- One half of a vertical thruster duct in an underwater vehicle's tail; the same part serves above and below. 24 a year.
- Datum: where duct axis and hull axis cross. Angles start aft and run counter-clockwise, seen from outside.
- Motor plate: face 5 mm out, 121 mm opening, M4 threads on 69.5 mm radius at 50°, 155°, 230° and 335°.
- Propeller 118 mm; its cone reaches 91 mm out. Peak thrust 43 N, either way.
- A 4.5 mm motor lead crosses the duct wall at 270°, with its centre 19.4 mm from the hull axis.
- Two 14 mm struts run along the hull, 78 mm to each side. With the skin off, the half must draw out between them.
- Skin: 127 mm opening. Outside radius 150 mm up to 55 mm forward of the duct, then curving in aft on a 1,140 mm arc.
- Fingers and weed must stay out; water must pass freely.

The outer end must follow a hull curved in two directions, and a screen has to sit inside it. Powder-printed PA12 makes both in one piece, without tooling for 24 a year.

The bore is 121 mm, level with the plate's opening, and leaves 1.5 mm round the propeller. A 2 mm wall gives 125 mm outside and 1 mm of play in the skin. The end stops 0.2 mm under the hull surface.

The screen has 1.2 mm bars at 8 mm pitch, 5 mm deep. Its 6.8 mm openings stop a finger and leave about 72% of the area free. It starts 122 mm out, 31 mm beyond the cone.

The 4 mm flange is cut to 126 mm across the hull. The struts leave 142 mm, so the half draws out with 8 mm each side. A 7 mm open notch at 270° leaves the lead behind when it does.

CAD program (build123d, mm):

```python
"""Stern heave tunnel."""

from dataclasses import dataclass
from functools import cache
from math import acos, asin, cos, pi, radians, sin
from build123d import *

HULL_R = 150
BOW_SEAM = 1480
SEAM = 1
TAIL_END, TAIL_START, TAIL_END_R = -472, -50, 69
TAIL_ARC = ((TAIL_START - TAIL_END) ** 2 + (HULL_R - TAIL_END_R) ** 2) / (2 * (HULL_R - TAIL_END_R))
NOSE_START, NOSE_ARCS, NOSE_KNEE = 1497, (1100, 260, 60), 15
TUBE_L = 640
CENTRE_X = 740
RING_HALF = 68
STERN_CAP_X = CENTRE_X - RING_HALF - TUBE_L
CAP_OUT = 6
TUNNEL_R = 60.5
TUNNEL_WALL = 2
SCREEN_Z, SCREEN_T, SCREEN_BAR, SCREEN_PITCH = 122, 5, 1.2, 8
TUNNEL_FLANGE_R, TUNNEL_FLANGE_T, TUNNEL_SCREW_R, TUNNEL_SCREW_A = 75, 4, 69.5, (50, 155, 230, 335)
TUNNEL_FLANGE_FLATS, TUNNEL_NOTCH_W = (136, 126), 7  # a tunnel half draws out between the struts and leaves the lead behind
SPIDER_T = 10
SPIDER_REACH = 81
STRUT_L = 212
RIB_T = 10
STERN_RIB_X = STERN_CAP_X - CAP_OUT - STRUT_L - RIB_T
STERN_HEAVE_X = STERN_RIB_X + RIB_T + SPIDER_REACH


@dataclass(frozen=True)
class Thruster:
    """A flooded outrunner thruster. z runs downstream from the spider's face."""

    shaft: float
    bush_d: float
    bush_l: float
    bush_flange: float
    pilot: float
    tube_d: float
    shoulder_d: float
    stator_d: float
    stack: float
    ring_d: float
    hub_d: float
    lead_r: float
    lead_d: float
    sleeve_d: float
    prop_d: float
    pitch: float
    chord: float
    nose_l: float
    tail_l: float

    tube_top = property(lambda t: STATOR_Z + t.stack + END_TURNS + 2)
    base_z = property(lambda t: t.tube_top + BUSH_FLANGE_T + END_PLAY)
    ring_top = property(lambda t: t.base_z + BASE_BOSS + BASE_STEP)
    base_top = property(lambda t: t.ring_top + BASE_STEP)
    head_d = property(lambda t: t.shaft + 3)
    hub_top = property(lambda t: t.base_top + HUB_WEB)
    screw_r = property(lambda t: t.hub_d / 2 - 4.5)
    drive_r = property(lambda t: t.stator_d / 2 - 6)


STATOR_Z = 13
END_TURNS = 3
BUSH_FLANGE_T = 1
END_PLAY = 0.1
BASE_BOSS = 2
BASE_STEP = 4
HUB_WEB = 3
SMALL = Thruster(6, 8, 8, 12, 14, 12, 16, 30, 20, 39, 44, 11, 4.5, 5.8, 118, 76, 36, 30, 34)
CLEARANCE = {3: 3.4, 4: 4.5, 5: 5.5, 6: 6.6, 8: 9, 10: 11}
POINT = 0.3  # of a 118 degree drill, in diameters
Z = Vector(0, 0, 1)


def polar(r, angle, z=0.0):
    return Vector(r * cos(radians(angle)), r * sin(radians(angle)), z)


def plain(at, along, d, depth):
    return {"at": Vector(at), "along": Vector(along), "d": d, "depth": depth}


def clear(at, along, m, depth):
    return plain(at, along, CLEARANCE[m], depth)


def drill(holes):
    """Cuts the holes out of the piece that is being built."""
    tools = []
    for h in holes:
        r, depth = h["d"] / 2, h["depth"]
        mouth = h.get("countersink", h.get("tap", h["d"])) / 2
        side = [(mouth + 0.5, -0.5), (r, mouth - r)] if "countersink" in h else [(mouth, h["tap_depth"]), (r, h["tap_depth"])] if "tap" in h else []
        outline = [(0, -1.5), (side[0][0] if side else r, -1.5), *side, (r, depth), (0, depth + POINT * h["d"])]
        face = Face(Wire.make_polygon([(u, 0, v) for u, v in outline]))
        tools.append(Solid.revolve(face, 360, Axis.Z).moved(Location(Plane(h["at"], z_dir=h["along"]))))
    add(tools, mode=Mode.SUBTRACT)


def nose_arcs():
    """Centre, radius, and first and last slope of the nose's three tangent arcs."""
    big, mid, tip = NOSE_ARCS
    first = radians(NOSE_KNEE)
    second = acos((big * (1 - cos(first)) + mid * cos(first) - HULL_R) / (mid - tip))
    c1 = Vector(NOSE_START, HULL_R - big)
    c2 = c1 + Vector(sin(first), cos(first)) * (big - mid)
    c3 = c2 + Vector(sin(second), cos(second)) * (mid - tip)
    return [(c1, big, 0, first), (c2, mid, first, second), (c3, tip, second, pi / 2)]


def tail_arcs(end=TAIL_END, inset=0.0):
    return [(Vector(TAIL_START, HULL_R - TAIL_ARC), TAIL_ARC, 0, asin((end - TAIL_START) / (TAIL_ARC - inset)))]


def end_section(bow, inset=0.0, past=0.0):
    """Half the long section of nose or tail, from its seam; past lengthens it at its open ends."""
    start = BOW_SEAM + SEAM / 2 - past if bow else -SEAM / 2 + past
    arcs = nose_arcs() if bow else tail_arcs(TAIL_END - past, inset)
    with BuildSketch() as sketch:
        with BuildLine():
            Polyline((start, 0), (start, HULL_R - inset), (arcs[0][0].X, HULL_R - inset))
            for centre, radius, first, last in arcs:
                arc = ThreePointArc(*(centre + Vector(sin(a), cos(a)) * (radius - inset) for a in (first, (first + last) / 2, last)))
            Polyline(arc @ 1, *([] if bow else [((arc @ 1).X, 0)]), (start, 0))
        make_face()
    return sketch.sketch


LEAD_BEND = 3.2 * SMALL.lead_d


def screen():
    bars = 2 * int(TUNNEL_R / SCREEN_PITCH - 0.5) + 1
    with BuildSketch(Plane.XY.offset(SCREEN_Z)) as sketch:
        with GridLocations(SCREEN_PITCH, 0, bars, 1):
            Rectangle(SCREEN_BAR, 3 * TUNNEL_R)
        with GridLocations(0, SCREEN_PITCH, 1, bars):
            Rectangle(3 * TUNNEL_R, SCREEN_BAR)
        Circle(TUNNEL_R + TUNNEL_WALL / 2, mode=Mode.INTERSECT)
    return sketch.sketch


def tunnel_half(station, toward_rib, screened=False):
    """One side of a tunnel, from the spider out to the skin; z counts from the hull axis."""
    hull = Rot(0, 0, 0 if toward_rib > 0 else 180) * Pos(-station, 0, 0) * end_section(station > 0, 0.2)
    with BuildPart() as half:
        with BuildSketch(Plane.XY.offset(SPIDER_T / 2)):
            Circle(TUNNEL_R + TUNNEL_WALL)
        extrude(amount=HULL_R)
        revolve(hull, Axis.X, mode=Mode.INTERSECT)
        with BuildSketch(Plane.XY.offset(SPIDER_T / 2)):
            Circle(TUNNEL_FLANGE_R)
            Rectangle(*TUNNEL_FLANGE_FLATS, mode=Mode.INTERSECT)
        extrude(amount=TUNNEL_FLANGE_T)
        Cylinder(TUNNEL_R, 3 * HULL_R, mode=Mode.SUBTRACT)
        if screened:
            extrude(screen(), SCREEN_T, dir=Z)
        with BuildSketch(Plane.XZ):
            SlotCenterToCenter(SPIDER_T + 2 * LEAD_BEND, TUNNEL_NOTCH_W, rotation=90)
        extrude(amount=TUNNEL_FLANGE_R, mode=Mode.SUBTRACT)
        drill(tunnel_half_holes())
    return half.part


def tunnel_half_holes():
    return [clear(polar(TUNNEL_SCREW_R, a, SPIDER_T / 2 + TUNNEL_FLANGE_T), -Z, 4, TUNNEL_FLANGE_T + 1) for a in TUNNEL_SCREW_A]


@cache
def make_stern_heave_tunnel():
    return tunnel_half(STERN_HEAVE_X, -1, screened=True)


result = make_stern_heave_tunnel()
```
